- One of 180 sheets, 0.5 thick, that make a motor's rotor core 90 long. 900,000 a year.
- Shaft: ground seat 34.04, with a keyway 6 wide and 2.5 deep. The glued pack is pressed on once.
- Magnets: six tiles round the core, 31 wide, flat underneath. The flats lie 32 from the axis; the tiles' outside is at radius 38.
- The magnets turn with the core, so its flux is steady.
- Peak torque is 32 N m over the whole pack; top speed 4800 rpm.
- Our press gives one piece a stroke.

Steady flux makes little heat in the sheet, so plain DC01 will do. It is punched from its own strip in a progressive die and coated to insulate it.

The outline is a 73 mm circle with six flats 31.2 wide. Between neighbouring flats a ridge about 1 mm high remains. It places each tile sideways with 0.1 mm of play a side, so the poles come out evenly spaced without a jig.

The bore decides the press fit, and a punched edge is too rough for it. I punch it 0.05 small a side and shave it to 34 H7. A tongue 5.8 wide and 2.3 high runs in the keyway and clocks the sheet; a reamer would cut it off, so the shaving punch has the bore's full outline.

Six 8 mm holes at radius 24 save weight. They lie behind the middles of the poles, where the flux parts to both sides.

CAD program (FreeCAD, mm):

```python
"""Rotor lamination."""

import FreeCAD as App
import Part
from FreeCAD import Vector

SHEET = 0.5
POLES = 6
TILE_W = 31
CORE_D = 73
CORE_FLAT_R = 32
CORE_HOLE_D, CORE_HOLE_R = 8, 24
CORE_KEYWAY_W = 6
CORE_KEYWAY_DEPTH = 2.5
TONGUE_PLAY = 0.2
CORE_SEAT_D = 34


def core_bore(stock=0):
    """The rotor sheet's bore with its tongue; with stock, as it is punched before it is shaved."""
    bore = Part.makeCylinder(CORE_SEAT_D / 2 - stock, SHEET)
    length = 2 * (CORE_KEYWAY_DEPTH - TONGUE_PLAY)
    width = CORE_KEYWAY_W - TONGUE_PLAY
    tongue = Part.makeBox(length, width, SHEET, Vector(-CORE_SEAT_D / 2 - length / 2, -width / 2, 0))
    corners = [e for e in tongue.Edges if e.BoundBox.ZLength > SHEET / 2]
    tongue = tongue.makeFillet(0.5, corners)
    return bore.cut(tongue)


lamination = Part.makeCylinder(CORE_D / 2, SHEET)
flat = Part.makeBox(10, TILE_W + 0.2, SHEET, Vector(CORE_FLAT_R, -(TILE_W + 0.2) / 2, 0))
hole = Part.makeCylinder(CORE_HOLE_D / 2, SHEET, Vector(CORE_HOLE_R, 0, 0))

cutters = [core_bore()]
for i in range(POLES):
    angle = i * 360 / POLES
    cutters.append(flat.rotated(Vector(0, 0, 0), Vector(0, 0, 1), angle))
    cutters.append(hole.rotated(Vector(0, 0, 0), Vector(0, 0, 1), angle))

for cutter in cutters:
    lamination = lamination.cut(cutter)

result = lamination.removeSplitter()
Part.show(result)
```
